During a short circuit the two copper blades of an isolator must not lift off their contacts. I want a passive part on the outside of each blade that presses the pair together just then. There are three pairs a switch, so 12,000 parts a year. The blades are 28 mm wide and 5 mm thick, with edges rounded 2 mm. From the hinge centre they reach 102 mm one way and 14 mm the other. Pins of 9.95 mm pass through at the hinge and 40 mm along. At the second pin a 16 mm coil spring presses on the stack with 290 N. There is room for 4 mm of thickness. When open, the blade's edge faces 85 kV across a gas gap, so nothing may stick out past it.

Two iron plates on either side of a current are magnetised by it and attract each other. They need no moving part, and they pull hardest when the fault is worst. Mild steel S235 is magnetic enough and cheap. At 12,000 a year it is blanked from strip, and the holes are then reamed to 10 mm so that they line up with the blades.

The plate is 22 mm wide, 3 mm inside the blade's edge all round. It lies on the blade's flat face, which is 24 mm wide between the rounded edges, and the smooth copper remains the outermost metal toward the gap. It runs from 11 mm behind the hinge to 99 mm beyond it, so it presses at both contacts. The rim of its outer face stands 2.5 mm off the copper, in sight of the gap, where a sharp edge would raise the field and could start a flashover. So the rim is rounded 1 mm, and on both faces, so that the plate can't be fitted wrong side out. A second press stroke after blanking forms the rounding, and the burr is tumbled off ahead of plating.

A thickness of 2.5 mm fits the room and spreads the spring's 290 N over the soft copper. The pull at full fault current has to be tested. Zinc plating keeps rust off the contacts.

The model, in build123d:

```python
"""Magnetic lock plate. A fault current draws the two steel plates together, and they press the blades on jaw and hinge."""

from build123d import *

PIN_D = 10
BLADE_PIN_R = 40
BLADE_L = 102
BLADE_W = 28
LOCK_PLATE_W, LOCK_PLATE_T = 22, 2.5
LOCK_PLATE_EDGE = 1  # on both faces, as either may look toward the isolating gap


def outline(*points, plane=Plane.XY):
    """A polygon; a third number rounds that corner, or chamfers it if negative."""
    with BuildSketch(plane) as sketch:
        Polygon(*[p[:2] for p in points], align=None)
        for p in points:
            if len(p) > 2:
                (fillet if p[2] > 0 else chamfer)(sketch.vertices().sort_by_distance((p[0], p[1], 0))[0], abs(p[2]))
    return sketch.sketch


def discs(d, *places, plane=Plane.XY):
    with BuildSketch(plane) as sketch:
        with Locations(*(places or [(0, 0)])):
            Circle(d / 2)
    return sketch.sketch


width = LOCK_PLATE_W
t = LOCK_PLATE_T
edge = LOCK_PLATE_EDGE

w, inset = width / 2, (BLADE_W - width) / 2
with BuildPart() as plate:
    extrude(outline((-w, -w, w - 1), (BLADE_L - inset, -w, 8 - inset), (BLADE_L - inset, w, 8 - inset), (-w, w, w - 1)), t)
    if edge:
        fillet(plate.edges().filter_by(Plane.XY), edge)
    extrude(discs(PIN_D, (0, 0), (BLADE_PIN_R, 0)), t, mode=Mode.SUBTRACT)

result = plate.part
```
